A welding torch sits in a clamp, away from the robot's wrist. This part bridges the distance between the insulator on the wrist and the clamp.

Origin: centre of the insulator's top face, z toward the clamp. The insulator's flat rib is 50 mm wide in y. Two M6 screws come up through it at y = ±8 and project 12.4 mm; two Ø5 dowel holes lie at y = ±19, reamed 6.5 mm deep.

The clamp's body starts at z = 46.3. It has a lug, 24 mm wide, that reaches down 17.5 mm and fills x = 0 to 12. In the lug's face at x = 0 are two M5 threads at y = ±6, z = 37.3, and a Ø3 dowel hole at y = 0, z = 42.3.

If the nozzle strikes the work, up to 54 N m acts about any axis. A refitted torch must come back to its old place. Heat and spatter are normal. 1,500 a year.

Position and stiffness count here, and 1,500 a year of a small block don't call for a casting. It is milled from 30 mm flat bar in 6061-T6: the outline from one side, then the back, where the 6 mm held in the vice comes off, and the end.

The foot is 50 mm wide and 16 mm high, to reach both dowels. At 38 mm apart they take a 54 N m twist with 54 / 0.038 = 1.4 kN each, even if the screws slip. Above it the neck narrows to the lug's 24 mm. R10 blends join the two; they also keep metal around the M6 holes, which end just above the foot.

The top 18 mm is cut back to x = 0, so stem and lug lap flat, with 0.5 mm free at the lug's end. Just there the remaining half, 12 x 24 mm, works alone: 54,000 / 576 = 94 MPa, well within 6061-T6. Two M5 screws clamp the lap, and a Ø3 dowel pressed into the stem restores its position; the stem's end against the clamp's body sets the angle.

CAD program (build123d, mm):

```python
"""Torch stem."""

from functools import cache
from build123d import *

TOOL_LENGTH = 30.7
PITCH = {2: 0.4, 2.5: 0.45, 3: 0.5, 4: 0.7, 5: 0.8, 6: 1, 8: 1.25}
TAP_DRILL = {2.5: 2.05, 3: 2.5, 4: 3.3, 5: 4.2, 6: 5, 8: 6.8}
CLEARANCE = {2.5: 2.9, 3: 3.4, 4: 4.5, 5: 5.5, 6: 6.6}
DRILL_POINT = 0.3  # of the diameter
INSULATOR = 23
STEM_WIDTH, STEM_NECK, STEM_DEPTH, STEM_HEAD, STEM_BLEND, STEM_SCREW_Y = 50, 24, 24, 16, 10, 8
STEM_Z = TOOL_LENGTH + INSULATOR
LAP, LAP_SCREW_Y = 18, 6
STEM_DOWEL = 5
STEM_DOWEL_Y = 19
LAP_DOWEL = 3
LAP_DOWEL_Z = 4
CLAMP_Z = 100
DOWN = (Align.CENTER, Align.CENTER, Align.MAX)
FLIP = Rot(180, 0, 0)


def chamfered(points):
    """The corners of a half section; a third number chamfers its corner."""
    out = []
    for before, point, after in zip(points[-1:] + points[:-1], points, points[1:] + points[:1]):
        here = Vector(*point[:2])
        cut = [here + (Vector(*p[:2]) - here).normalized() * point[2] for p in (before, after)] if len(point) > 2 else [here]
        out += [(p.X, p.Y) for p in cut]
    return out


def half_section(points, radius=0):
    """The sketch of (r, z) points to revolve about z; radius rounds the corners that lie off the axis."""
    with BuildSketch(Plane.XZ) as sketch:
        Polygon(*chamfered(points), align=None)
        if radius:
            fillet([v for v in sketch.vertices() if v.X > 0], radius)
    return sketch.sketch


def tap_depths(m, engaged):
    """Depth of the thread and of the drilled hole under a screw that enters so far."""
    thread = round(engaged + 1.5 * PITCH[m] + 0.05, 1)
    return thread, round(thread + 1.5 * PITCH[m] + 0.1, 1)


def bored(places, d, depth, above=0):
    """Flat-ended or through holes down the -z of each place."""
    with Locations(*[p * Pos(0, 0, above) for p in places]):
        Cylinder(d / 2, depth + above, align=DOWN, mode=Mode.SUBTRACT)


def drilled(places, drill, depth, d=0, finished=0):
    """Blind holes that end in the drill's point, tapped or reamed to d over their first part."""
    mouth = [(drill / 2, -finished), (d / 2, -finished), (d / 2, 0)] if d else [(drill / 2, 0)]
    hole = revolve(half_section([(0, -depth - DRILL_POINT * drill), (drill / 2, -depth), *mouth, (0, 0)]), Axis.Z, mode=Mode.PRIVATE)
    with Locations(*places):
        add(hole, mode=Mode.SUBTRACT)


def tapped(places, m, engaged):
    thread, hole = tap_depths(m, engaged)
    drilled(places, TAP_DRILL[m], hole, m, thread)


def reamed(places, d, depth, play=0):
    """Blind holes for dowels that enter so far."""
    drilled(places, d - 0.2, depth + 1.5, d + play, depth + 0.5)


STEM_GRIP = 6
STEM_DOWELS = [Pos(0, side * STEM_DOWEL_Y) for side in (1, -1)]
STEM_LENGTH = CLAMP_Z - STEM_Z
STEM_THREADS = [Pos(0, side * STEM_SCREW_Y, 0) * FLIP for side in (1, -1)]


def lap_screws(z):
    """On the plane where stem and clamp lap; z is the stem's top."""
    return [Pos(0, side * LAP_SCREW_Y, z - LAP / 2) * Rot(0, -90, 0) for side in (1, -1)]


def lap_dowel(z):
    return Pos(0, 0, z - LAP_DOWEL_Z) * Rot(0, -90, 0)


def stem_outline():
    with BuildSketch() as sketch:
        Rectangle(STEM_WIDTH, STEM_HEAD, align=(Align.CENTER, Align.MIN))
        Rectangle(STEM_NECK, STEM_LENGTH, align=(Align.CENTER, Align.MIN))
        fillet([v for v in sketch.vertices().group_by(Axis.Y)[1] if abs(v.X) < STEM_WIDTH / 2 - 1], STEM_BLEND)
    return sketch.sketch


@cache
def make_torch_stem():
    with BuildPart() as part:
        extrude(Plane.YZ * stem_outline(), STEM_DEPTH / 2, both=True)
        with Locations((0, 0, STEM_LENGTH)):
            Box(STEM_DEPTH, STEM_WIDTH, LAP, align=(Align.MIN, Align.CENTER, Align.MAX), mode=Mode.SUBTRACT)
        bored(lap_screws(STEM_LENGTH), CLEARANCE[5], 0, above=STEM_DEPTH)
        bored([lap_dowel(STEM_LENGTH)], LAP_DOWEL, 0, above=STEM_DEPTH)
        tapped(STEM_THREADS, 6, 20 - STEM_GRIP)
        reamed([p * FLIP for p in STEM_DOWELS], STEM_DOWEL, STEM_DOWEL + 1)
    return part.part


result = make_torch_stem()
```
